Levelling feet with M24 threads carry a laminating press, and each needs a threaded seat under the frame, whose underside is 55 mm above the floor: eight seats under rails of 60 mm wide tube and four under corner legs of 60 mm square tube with 8 mm corners. If only six feet bear on an uneven floor, the 12 t machine puts 20 kN on each. Sheet panels hang against the rails' outer faces down to 50 mm above the floor, and the foot with its lock nut takes up the lowest 38 mm; 720 seats a year are wanted, for indoor use.

The seat must take 20 kN in its thread and stay within the frame's outline. A plate 60 mm square is flush with rail and leg; a wider one would stand in the way of the side panels, which hang 5 mm lower than its top. Its corners are rounded to 8 mm, like those of the leg.

The thickness is 15 mm, five turns of M24. Half of the thread's cylinder is steel, so 20,000 / (π × 22 × 15 / 2) gives 39 MPa in shear, which S235 bears with a wide margin. The underside then lies 40 mm above the floor, and foot and lock nut fit below it.

Thin tube could not hold such a thread itself, hence a separate plate. It is laser-cut, drilled and tapped in the middle, welded under the frame and painted with it.

The model, in build123d:

```python
"""Press foot plate."""

from build123d import *

Z = Vector(0, 0, 1)
CUT = Mode.SUBTRACT
PRESS_FOOT_PLATE = (60, 60, 15)


def boss(d, length, places=((0, 0, 0),), along=Z, mode=Mode.ADD):
    with Locations(*(Plane(origin=Vector(p), z_dir=along) for p in places)):
        Cylinder(d / 2, length, align=(Align.CENTER, Align.CENTER, Align.MIN), mode=mode)


def drill(d, depth, places=((0, 0, 0),), along=Z):
    boss(d, depth, places, along, CUT)


def plate(w, h, t, radius=3, centre=(0, 0), plane=Plane.XY, mode=Mode.ADD):
    with BuildSketch(plane) as outline:
        with Locations(centre):
            RectangleRounded(w, h, radius)
    extrude(outline.sketch, t, mode=mode)


with BuildPart() as p:
    plate(*PRESS_FOOT_PLATE, 8)
    drill(24, PRESS_FOOT_PLATE[2])

result = p.part
```
